A quarter of the way up a mobile robot, one level part carries a lamp tower and most of the electrics. Datum: middle of the base, rear positive y.

1. Tower: three posts with M8 threads on a 100 mm circle about y = 20, one of them toward the front. A push that just tips the robot puts 95 N m into them.
2. Support: flanges of two uprights below, with M5 nuts at x = ±66, y = -78 and 110.
3. Shells: inside 357.6 × 537.6 mm. Upper and lower shell meet at this level, and the 1 mm seam must not show the inside.
4. Lamp supply, side rails and two antennas stand on top; a computer hangs below. The antennas have 6.35 mm threads at x = ±100, y = 258, with nuts underneath. Many M3 to M5 screws, with no access to their far side.
5. Two shell tabs, 30 mm wide and 1.5 mm thick, rise at x = ±140, 13 mm inside the front shell. The lower shell brings them in from the front, and a bracket with one M5 screw holds each to this part.
6. Cables and cooling air pass through.

300 a year.

The tower's moment sets the thickness. The single front post takes 95 N m over 75 mm, or 1.27 kN, midway between screws 132 mm apart: 42 N m. On a strip 100 mm wide, 4.76 mm plate sees about 110 MPa. At 3 mm it would see some 280 MPa and yield in S235.

That thickness also holds threads, so the equipment screws go straight into tapped holes and no nuts are needed. Flat plate, lasered, drilled and tapped, has no bends to go wrong; black powder leaves threads and earth points bare.

The outline stays 1 mm inside the shells all round, so the plate's edge backs their seam, except at two notches. Four large openings pass air: one each side, front and rear. They leave the middle whole, where posts and uprights meet. Five 28 mm holes take grommets for cables. Two notches at the front edge clear the tabs by 4 mm. They are 38 mm wide and open to the front, so the plate alone leaves the seam showing the inside for 4 mm on each side of a tab. The lower shell's designer is therefore asked for a black plastic strip at each notch, 46 × 20 × 0.5 mm, glued inside that shell before it goes on, so that it stands 8 mm above the shell's edge. It laps the plate's edge by 4 mm on each side of the notch, and takes up half of the 1 mm gap there. Its top 4 mm lean 2 mm inward, so that the upper shell comes down outside it.

The model, in build123d:

```python
"""Upper plate. Carries tower, lamp supply and computer; its edge backs the shells at their seam."""

import math
from build123d import *

T_SHELL = 1.21
T_BRACKET = 1.52
T_PLATE = 4.76
CLEAR = {2: 2.4, 3: 3.4, 4: 4.5, 5: 5.5, 6: 6.6, 8: 9}  # clearance holes, ISO 273
SETTING = {4: 5.2, 5: 6.2, 6: 7.2}  # holes with 0.6 of play all round, where bent or welded pieces meet
LENGTH = 540
WIDTH = 360
HALF_L, HALF_W = LENGTH / 2, WIDTH / 2
IN_L, IN_W = HALF_L - T_SHELL, HALF_W - T_SHELL
LUG_W = 30
TAB_X = 140
TAB_STEP = 13
TAB_FOOT_Y = 18
TAB_Y = TAB_STEP + T_BRACKET - IN_L
ANTENNA_X = 100
ANTENNA_Y = 258
HOOD_PLUG_AT = (128, 165)
HOOD_PLUG_HOLES = [(0, -29), (0, 29)]
UPRIGHT_SCREW_X, UPRIGHT_SCREW_YS = 66, (-78, 110)
PLATE_GAP = 1
RAIL_SCREW_X = 155
RAIL_SCREW_PITCH = 170
REAR_WAY, FRONT_WAY, WAY_D = (-125, 200), (115, -150), 28
INVERTER_Y = -165
INVERTER_HOLES = [(x, y) for x in (-82, 82) for y in (-30, 30)]
BALLAST_YS = (138, 182, 226)
BALLAST_HOLES = [(-99, 0), (99, 0)]
ITX_Y = -179
ITX_HOLES = [(-78.7, 74.8), (78.8, 52), (-78.7, -80.1), (78.8, -80.1)]  # mini-ITX pattern
IMU_Y, IMU_HOLES, USB_Y, USB_HOLES = -9, [(-22, 0), (22, 0)], -256, [(-14, 0), (14, 0)]
EARTH_POINTS = [(x, -215) for x in (108, 121, 134, 147)]
TOWER_Y = 20
LAMPS = 6
POST_R = 50
CHANNELS = [30 + 360 / LAMPS * k for k in range(LAMPS)]


def polar(r, angle):
    return r * math.cos(math.radians(angle)), r * math.sin(math.radians(angle))


TAB_FEET = [(x, TAB_Y + TAB_FOOT_Y) for x in (-TAB_X, TAB_X)]
POSTS = [(x, TOWER_Y + y) for x, y in (polar(POST_R, a) for a in CHANNELS[::2])]
UPRIGHT_SCREWS = [(x, y) for x in (-UPRIGHT_SCREW_X, UPRIGHT_SCREW_X) for y in UPRIGHT_SCREW_YS]
RAIL_SCREWS = [(x, TOWER_Y + k * RAIL_SCREW_PITCH) for x in (RAIL_SCREW_X, -RAIL_SCREW_X) for k in (-1, 0, 1)]
LAMP_SUPPLY_SCREWS = [(x, INVERTER_Y + y) for x, y in INVERTER_HOLES] + [(x, at + y) for at in BALLAST_YS for x, y in BALLAST_HOLES]
ITX_POSTS = [(-x, ITX_Y + y) for x, y in ITX_HOLES]
IMU_SCREWS = [(x, IMU_Y + y) for x, y in IMU_HOLES]
USB_SCREWS = [(x, USB_Y + y) for x, y in USB_HOLES]
PILLARS = [(HOOD_PLUG_AT[0] + x, HOOD_PLUG_AT[1] + y) for x, y in HOOD_PLUG_HOLES]
ANTENNAS = [(side * ANTENNA_X, ANTENNA_Y) for side in (1, -1)]
PLATE_WAYS = [HOOD_PLUG_AT, REAR_WAY, FRONT_WAY, (-FRONT_WAY[0], FRONT_WAY[1]), (0, TOWER_Y)]

with BuildPart() as plate:
    with BuildSketch():
        RectangleRounded(2 * (IN_W - PLATE_GAP), 2 * (IN_L - PLATE_GAP), 4)
        for d, places in ((CLEAR[8], POSTS), (SETTING[5], UPRIGHT_SCREWS), (CLEAR[6], ANTENNAS), (5, TAB_FEET),
                          (4, RAIL_SCREWS + LAMP_SUPPLY_SCREWS + EARTH_POINTS + PILLARS), (3, IMU_SCREWS + USB_SCREWS + ITX_POSTS), (WAY_D, PLATE_WAYS)):
            with Locations(*places):
                Circle(d / 2, mode=Mode.SUBTRACT)
        for size, places in (((54, 230), [(-116, 0), (116, 0)]), ((136, 135), [(0, -172)]), ((174, 124), [(0, 190)])):  # air ways
            with Locations(*places):
                RectangleRounded(*size, 15, mode=Mode.SUBTRACT)
        with Locations((0, TAB_Y + 4)), GridLocations(2 * TAB_X, 0, 2, 1):
            RectangleRounded(LUG_W + 8, 30, 3, align=(Align.CENTER, Align.MAX), mode=Mode.SUBTRACT)  # the shell's tabs rise through these, 4 clear; strips asked for on the lower shell are to back the seam here
    extrude(amount=T_PLATE)

result = plate.part
```
